- Presses one or two copper wires, 1 to 2.5 mm² each, onto a flat terminal. The wires lie on either side of an M3 screw.
- Datum: the screw's axis and the terminal's clamping face.
- Screw: head 5.6 across; below it a neck 2.6 across and 1.0 long, then the 3.0 mm thread. The plate must stay on the neck, rise with the screw and let it turn.
- Room: 7.9 mm across the wires, 6.0 along them. The ceiling is 3.8 above the clamping face, with a 6.0 mm square tunnel for the screw's head. The ceiling must stop the plate, so that the screw can't be lost.
- Raised, the plate must let a 2.5 mm² wire in; tightened, it must keep wires from escaping sideways.
- Torque: 0.8 N m. The terminal carries the current.
- Dry air inside a control box.
- Six per switch: 120,000 a year.

Since the terminal carries the current, this plate only has to press. Mild steel DC01, 0.8 mm thick and zinc plated, bends and coins easily.

- **Force:** 0.8 N m gives about 0.8 / (0.2 x 0.003) = 1,330 N, or 670 N on each of two wires. The wires lie mostly under the screw's head, so the plate is squeezed more than bent.
- **Wings:** both sides bend down 20 degrees and push the wires toward the screw. Their tips reach only 0.37 mm below the flat, so two 1 mm² wires, 1.1 mm thick, are gripped before the tips land.
- **Width:** 7.6 mm over the wings. That fits the 7.9 mm room but not the 6.0 mm tunnel, so the ceiling catches the plate after about 2.6 mm of lift.
- **Hole:** pierced to pass the thread, then coined shut to 2.7 mm round the neck. The thread can't come back, and 0.3 mm of end play lets the screw turn.

CAD program (FreeCAD, mm):

```python
"""Clamp plate. Saddle whose wings press the wires toward the screw; coined shut on the screw's neck, so that it lifts with it.

The origin is on the screw's axis, at the underside of the flat: 0.37 above the terminal's clamping face when the wing tips touch it.
x runs across the wires, y along them and z toward the screw's head.
"""

import FreeCAD as App
import Part
from FreeCAD import Vector

BEND_R = 1
CLAMP_FLAT = 4.7
CLAMP_L = 5.6
CLAMP_T = 0.8
CLAMP_R = 0.5
WING = 0.9
WING_TILT = 20
CLAMP_HOLE = 2.7
COIN_D = 4.2
COIN_DEPTH = 0.1


def bent(x, z, tilt=WING_TILT):
    """Places a point of the wing's profile, x past the flat, turned down around the bend."""
    turn = App.Placement(Vector(0, 0, 0), App.Rotation(Vector(0, 1, 0), tilt), Vector(CLAMP_FLAT / 2, 0, -BEND_R))
    return turn.multVec(Vector(CLAMP_FLAT / 2 + x, -half, z))


hole = CLAMP_HOLE
coined = True

half = CLAMP_L / 2

# Half of the bent strip, seen from the side
profile = Part.Wire([
    Part.LineSegment(Vector(0, -half, 0), bent(0, 0, 0)).toShape(),
    Part.Arc(bent(0, 0, 0), bent(0, 0, WING_TILT / 2), bent(0, 0)).toShape(),
    Part.LineSegment(bent(0, 0), bent(WING, 0)).toShape(),
    Part.LineSegment(bent(WING, 0), bent(WING, CLAMP_T)).toShape(),
    Part.LineSegment(bent(WING, CLAMP_T), bent(0, CLAMP_T)).toShape(),
    Part.Arc(bent(0, CLAMP_T), bent(0, CLAMP_T, WING_TILT / 2), bent(0, CLAMP_T, 0)).toShape(),
    Part.LineSegment(bent(0, CLAMP_T, 0), Vector(0, -half, CLAMP_T)).toShape(),
    Part.LineSegment(Vector(0, -half, CLAMP_T), Vector(0, -half, 0)).toShape(),
])
plate = Part.Face(profile).extrude(Vector(0, CLAMP_L, 0))

# Rounded corners of the wing
corners = [e for e in plate.Edges if e.CenterOfMass.x > CLAMP_FLAT / 2 + 0.01 and abs(e.Length - CLAMP_T) < 1e-4]
plate = plate.makeFillet(CLAMP_R, corners)

plate = plate.fuse(plate.mirror(Vector(0, 0, 0), Vector(1, 0, 0))).removeSplitter()
plate = plate.cut(Part.makeCylinder(hole / 2, CLAMP_T + 2, Vector(0, 0, -1)))
if coined:
    plate = plate.cut(Part.makeCylinder(COIN_D / 2, COIN_DEPTH + 1, Vector(0, 0, -1)))

result = plate
Part.show(result)
```
